The base of a split clamp housing needs a closing piece that ties its two halves together and takes the blow when the arm is thrown open. From the slider's axis on the joint face, the halves offer four M6 threads at 37.5 mm to each side and 16 mm above and below the seam, usable for 12 mm, and two 4 mm dowel holes 28 mm to the rear and 17 mm above and below; a 12 mm rod on the axis comes 24.5 mm past the face and lands on a 12 mm round stop, 10.5 mm long, held by an M6 screw from behind. Its push is about 1.7 kN by hand, the housing's base is 103 x 48 mm, the block may be 55 mm long, and 3,000 are made a year.

The piece is a plain block with holes, so I saw it from S235 bar, mill it and zinc plate it. Aluminium would weigh about 0.4 kg against 1.2 kg, but this block takes repeated blows at the stop, and I accept the weight.

It measures 40 x 92 x 45 mm and stays inside the housing's outline. A well on the slider's axis, 13 mm in diameter and 35 mm deep, holds rod and stop: 24.5 + 10.5 mm fills it exactly at full opening. The rod has 0.5 mm of room all round. The remaining 5 mm floor carries the stop, with a 6.6 mm hole for its screw.

Four 6.6 mm holes run right through. M6 x 50 screws then reach 10 mm into the housing's threads. Two reamed 4 mm holes locate the block across both halves.

CAD program (build123d, mm):

```python
"""End block.

The slider's axis meets the joint face at x = -126.5, y = -30, z = 0. The block runs from there to -x; the rear is -y and the seam is z = 0.
"""

import math
from collections import namedtuple
from build123d import *

Bore = namedtuple("Bore", "kind d depth drill drill_depth mouth")
DRILL_POINT = 118
BASE_X = -126.5
M6_CLEAR = 6.6
SLIDE_Y = -30
BLOCK = (40, 92, 45)
BLOCK_X = BASE_X - BLOCK[0]
BLOCK_EDGE = 0.5
BLOCK_ROWS, BLOCK_SCREW_Z = (SLIDE_Y + 37.5, SLIDE_Y - 37.5), 16
BLOCK_DOWEL_AT = (-58, 17)
BLOCK_DOWEL = Bore("ream", 4, 6.5, 3.8, 7, 4.6)
WELL_D = 13
WELL_FLOOR = 5


def outline(corners):
    """A face through (x, y, corner radius) points."""
    with BuildSketch() as s:
        with BuildLine():
            Polyline(*[c[:2] for c in corners], close=True)
        face = make_face(mode=Mode.PRIVATE).face()
        add(face if face.normal_at().Z > 0 else -face)
        for x, y, r in corners:
            if r:
                fillet(s.vertices().sort_by_distance((x, y, 0))[0], r)
    return s.sketch


def turned(points):
    """A solid of revolution about z through (radius, z) points."""
    with BuildPart() as p:
        with BuildSketch(Plane.XZ):
            add(outline([(r, z, 0) for r, z in points]))
        revolve(axis=Axis.Z)
    return p.part


def point_length(drill):
    return drill / 2 / math.tan(math.radians(DRILL_POINT / 2))


def blind(b):
    """The room of a blind hole, from z = 0 down."""
    return turned([(0, 0), (b.mouth / 2, 0), (b.d / 2, (b.d - b.mouth) / 2), (b.d / 2, -b.depth), (b.drill / 2, -b.depth),
                   (b.drill / 2, -b.drill_depth), (0, -b.drill_depth - point_length(b.drill))])


def through(d, length, near=0.3, far=0.3):
    """The room of a through hole with its chamfers, from z = 0 down."""
    r = d / 2
    return turned([(0, 0), (r + near, 0), *([(r, -near)] if near else []), *([(r, far - length)] if far else []), (r + far, -length), (0, -length)])


def facing(at, way):
    """A place at that point whose z points that way."""
    return Plane(origin=at, z_dir=way).location


with BuildPart() as p:
    with BuildSketch(Plane.YZ.offset(BLOCK_X)):
        with Locations((SLIDE_Y, 0)):
            Rectangle(*BLOCK[1:])
    extrude(amount=BLOCK[0])
    chamfer(p.edges().filter_by(Axis.X, reverse=True), BLOCK_EDGE)
    with Locations(*[facing((BASE_X, y, s * BLOCK_SCREW_Z), (1, 0, 0)) for y in BLOCK_ROWS for s in (1, -1)]):
        add(through(M6_CLEAR, BLOCK[0]), mode=Mode.SUBTRACT)
    with Locations(*[facing((BASE_X, BLOCK_DOWEL_AT[0], s * BLOCK_DOWEL_AT[1]), (1, 0, 0)) for s in (1, -1)]):
        add(blind(BLOCK_DOWEL), mode=Mode.SUBTRACT)
    with Locations(facing((BASE_X, SLIDE_Y, 0), (1, 0, 0))):
        add(through(WELL_D, BLOCK[0] - WELL_FLOOR, near=1, far=0), mode=Mode.SUBTRACT)
        add(through(M6_CLEAR, BLOCK[0]), mode=Mode.SUBTRACT)

result = p.part
```
